Two wheels of a skid-steered mine rover, diagonally opposite, need this tread, and the other two carry its mirror image, so any slant here is left-handed. Measured from the wheel's inner face, the sheet-metal rim is 256 mm across for the first 43 mm and then bends, on a 201.5 mm radius, into a straight taper down to 242 mm at 111 mm, a corner rounded to 5 mm, where a dish edge 230 mm across and 1.2 mm thick lies on its outer face and wants covering; the wheel must roll at 280 mm diameter and be no wider than 120 mm. It carries 81 N at rest, 20 N m of peak torque and blows of 1.7 kN on rubble and wet coal, and twenty are made a year.

Grip on loose coal comes from tall bars, so about half of the rubber goes into 24 cleats on a thin 2.5 mm carcass. The cleats stand almost 10 mm above it at the crown and reach the 280 mm diameter. The tyre is compression moulded in natural rubber and bonded to the rim.

Each cleat is one slanted bar that twists 40° across the width. The bars are 15° apart, so at least two always cross the line below the axle, which softens the thump from bar to bar. On soft ground a slant pushes sideways; the mirrored tread on the neighbouring wheels cancels that.

The bars taper from 21 mm at the root to 6 mm at the tip. That supports them against scrubbing in a turn, and the sloped flanks let a six-part mould open: they lean 35° from the bar's middle, and a sixth of the ring pulls at 30° at most. Quarters would pull at up to 45° and catch on the bars beside their joints.

On the outside the rubber turns inward over the dish edge, 3.8 mm thick, down to 222 mm diameter. Stones then strike rubber instead of the bonded sheet edge. The total width is 116 mm.

The model, in FreeCAD:

```python
"""Left-hand tyre. hand: 1 for cleats on a right-hand helix, -1 for a left-hand one."""

import math
import FreeCAD as App
import Part
from FreeCAD import Vector

WHEEL_W = 116
RIM_R = 128
RIM_NECK_R = 121
RIM_W = 111
RIM_CROWN = 56
RIM_T = 1.5
CROWN_R, RIM_CORNER_R = 200, 5
PAN_T = 1.2  # thickness of the dish edge
DISH_R = 115
TREAD_T, BEAD_R = 2.5, 111
CLEATS, CLEAT_TWIST, CLEAT_ROOT, CLEAT_TIP = 24, 40, 21, 6  # flanks sloped to leave a six-segment mould
CLEAT_ROWS = [(3, 129.5, 135.5), (29, 129.5, 139), (55, 129.5, 140), (81, 126.5, 136.5), (107, 123, 129)]  # z, root radius, tip radius


def outline(corners):
    """A face through corners, which may be rounded."""
    points = [Vector(c[0], 0, c[1]) for c in corners]
    bends = []
    for i, corner in enumerate(corners):
        p = points[i]
        if len(corner) == 2:
            bends.append((p, None, p))
            continue
        size = corner[2]
        back = (points[i - 1] - p).normalize()
        ahead = (points[(i + 1) % len(points)] - p).normalize()
        half = back.getAngle(ahead) / 2
        length = size / math.tan(half)
        middle = p + (back + ahead).normalize() * (size / math.sin(half) - size)
        bends.append((p + back * length, middle, p + ahead * length))
    edges = []
    for i, (start, middle, end) in enumerate(bends):
        edges.append(Part.LineSegment(bends[i - 1][2], start).toShape())
        if middle is not None:
            edges.append(Part.Arc(start, middle, end).toShape())
    return Part.Face(Part.Wire(edges))


def carcass():
    """The tyre without its cleats: it lies on the rim, and its bead covers the edge of the dish."""
    profile = outline([*tyre_seat(), (BEAD_R, WHEEL_W), *tyre_crown()[::-1]])
    return profile.revolve(Vector(0, 0, 0), Vector(0, 0, 1), 360)


def tyre_crown():
    return [(RIM_R + TREAD_T, 0), (RIM_R + TREAD_T, RIM_CROWN, CROWN_R), (RIM_NECK_R + TREAD_T, WHEEL_W, 8)]


def tyre_seat():
    return [(RIM_R, 0), (RIM_R, RIM_CROWN, CROWN_R + RIM_T), (RIM_NECK_R, RIM_W, RIM_CORNER_R),
            (DISH_R + 0.5, RIM_W), (DISH_R + 0.5, RIM_W + PAN_T), (BEAD_R, RIM_W + PAN_T)]


def cleat(hand):
    sections = []
    for z, root, tip in CLEAT_ROWS:
        turn = hand * CLEAT_TWIST * (z - CLEAT_ROWS[2][0]) / (CLEAT_ROWS[-1][0] - CLEAT_ROWS[0][0])
        rotation = App.Rotation(Vector(0, 0, 1), turn)
        corners = [(root, -CLEAT_ROOT / 2), (tip, -CLEAT_TIP / 2), (tip, CLEAT_TIP / 2), (root, CLEAT_ROOT / 2)]
        points = [rotation.multVec(Vector(x, y, z)) for x, y in corners]
        sections.append(Part.makePolygon(points + points[:1]))
    return Part.makeLoft(sections, True, False, False, 8)


hand = -1

bar = cleat(hand)
bars = [bar.rotated(Vector(0, 0, 0), Vector(0, 0, 1), i * 360 / CLEATS) for i in range(CLEATS)]
tyre = carcass().multiFuse(bars)

result = tyre
Part.show(result)
```
